One shaft closes all three poles of a 12 kV breaker. It turns by 40° in about 40 ms and carries up to 130 N m.

Take x from its middle. In braking, links push it up at x −150, 0 and 150 with 1.0 kN each, and a buffer at x 81 with 3.6 kN. Twelve steel arms are fixed on it between x −167 and 167. A roller between two of them passes 25 mm from the axis.

Two ball bearings carry it: bore 20 mm, 12 mm wide, inner ring 27 mm outside. Their inner faces stand at x ±194; the inner rings must stay fixed on it.

The shaft enters level from the front, between case walls at x ±212.5. From x ±197.5 outward it passes through slots 22 mm wide.

A crank may be screwed to either end, M10, 16 mm deep. 2,000 a year, indoors.

Bending decides the diameter. The bearing nearer the buffer carries 3.6 × 281 / 400 + 1.5 = 4.0 kN, so x 81 sees 4.0 × 119 − 1.0 × 69 = 407 N m. At 35 mm that is 97 MPa. A plain 20 mm bar would reach about 520 MPa, beyond the yield of S355. The 130 N m add only 15 MPa of shear, and the roller still clears the shaft by 7.5 mm.

The 35 mm part is straight for 382 mm, so all twelve arms can be slid on from the ends and welded. S355 welds well.

A step of 26 mm, 3 mm long, seats each bearing. It is smaller than the 27 mm inner ring and so can't rub on the outer one. Circlip grooves hold the rings from outside.

The shaft is 419 mm long, which leaves 3 mm to each wall, and only its journals enter the slots. It is turned from bright bar, tapped at both ends, and the journals are ground.

CAD program (build123d, mm):

```python
"""Main shaft, built along z from its middle: z here is the brief's x."""

import math
from build123d import *

UP = (Align.CENTER, Align.CENTER, Align.MIN)
RIGHT = (1, 0, 0)
REAR = (0, 1, 0)
BOTH = (-1, 1)
PITCH = {3: 0.5, 4: 0.7, 5: 0.8, 6: 1, 8: 1.25, 10: 1.5, 12: 1.75, 16: 2}  # ISO 261, coarse
CIRCLIP_GROOVE = 19
CIRCLIP_SLOT = 1.3
BEARING_BORE = 20
BEARING_W = 12
JOURNAL_D = BEARING_BORE + 0.01
RELIEF_W = 1.3
RELIEF_DEPTH = 0.3
MAIN_D = 35
MAIN_BEARING_X = 194
MAIN_END_X = 209.5
MAIN_SOCKET = (10, 16)


def outline(*corners):
    """A face through corners (u, v) or (u, v, radius)."""
    spans = []
    for before, here, after in zip(corners[-1:] + corners[:-1], corners, corners[1:] + corners[:1]):
        point, radius = Vector(here[:2]), here[2] if len(here) > 2 else 0
        if not radius:
            spans.append((point,))
            continue
        back, ahead = (Vector(before[:2]) - point).normalized(), (Vector(after[:2]) - point).normalized()
        half = math.acos(back.dot(ahead)) / 2
        leg, rise = radius / math.tan(half), radius / math.sin(half) - radius
        spans.append((point + back * leg, point + (back + ahead).normalized() * rise, point + ahead * leg))
    edges = []
    for span, following in zip(spans, spans[1:] + spans[:1]):
        if len(span) == 3:
            edges.append(Edge.make_three_point_arc(*span))
        if (following[0] - span[-1]).length > 1e-6:
            edges.append(Edge.make_line(span[-1], following[0]))
    return upward(edges)


def upward(edges):
    face = Face(Wire(edges))
    return face if face.normal_at().Z > 0 else -face


def contour(*corners):
    """Half the section of a turned piece, corners (radius, height)."""
    return Plane.XZ * outline(*corners)


def steps(start, *lengths, bore=0, lead=0.5):
    """Half the section of a stepped shaft from height start: (diameter, up to height), with chamfered ends."""
    corners, low = [], start
    for d, high in lengths:
        corners += [(d / 2, low), (d / 2, high)]
        low = high
    (r0, z0), (r1, z1) = corners[0], corners[-1]
    if lead:
        corners = [(r0 - lead, z0), (r0, z0 + lead), *corners[1:-1], (r1, z1 - lead), (r1 - lead, z1)]
    return contour((bore / 2, z0), *corners, (bore / 2, z1))


def window(u0, v0, u1, v1, radius=0):
    return outline((u0, v0, radius), (u1, v0, radius), (u1, v1, radius), (u0, v1, radius))


def facing(point, way):
    """A place whose z points the given way."""
    return Plane(origin=point, x_dir=REAR if abs(way[0]) > 0.9 else RIGHT, z_dir=way).location


def drill(d, depth, way, *mouths):
    """Holes of a depth, from their mouths along a way."""
    with Locations(*(facing(mouth, way) for mouth in mouths)):
        Cylinder(d / 2, depth, align=UP, mode=Mode.SUBTRACT)


def core_size(m, pitch=None):
    return round(m - (pitch or PITCH[m]) + 0.01, 1)


def blind_thread(m, depth, way, *mouths):
    """Tapped holes, drilled three pitches deeper than their thread."""
    drill(core_size(m), depth + 3 * PITCH[m], way, *mouths)
    drill(m, depth, way, *mouths)


def groove(d, start, width, outside=25):
    revolve(Plane.XZ * window(d / 2, start, outside / 2, start + width), mode=Mode.SUBTRACT)


def relief(d, shoulder, way):
    """The grinding wheel's run-out on a round that lies on the side way of its shoulder."""
    groove(round(d) - 2 * RELIEF_DEPTH, shoulder, way * RELIEF_W)


shoulder = MAIN_BEARING_X - 3
with BuildPart() as shaft:
    revolve(steps(-MAIN_END_X, (JOURNAL_D, -MAIN_BEARING_X), (26, -shoulder), (MAIN_D, shoulder), (26, MAIN_BEARING_X), (JOURNAL_D, MAIN_END_X)))
    for s in BOTH:
        relief(JOURNAL_D, s * MAIN_BEARING_X, s)
        groove(CIRCLIP_GROOVE, s * (MAIN_BEARING_X + BEARING_W), s * CIRCLIP_SLOT)
        blind_thread(*MAIN_SOCKET, (0, 0, -s), (0, 0, s * MAIN_END_X))  # for a cubicle's interlock crank

result = shaft.part
```
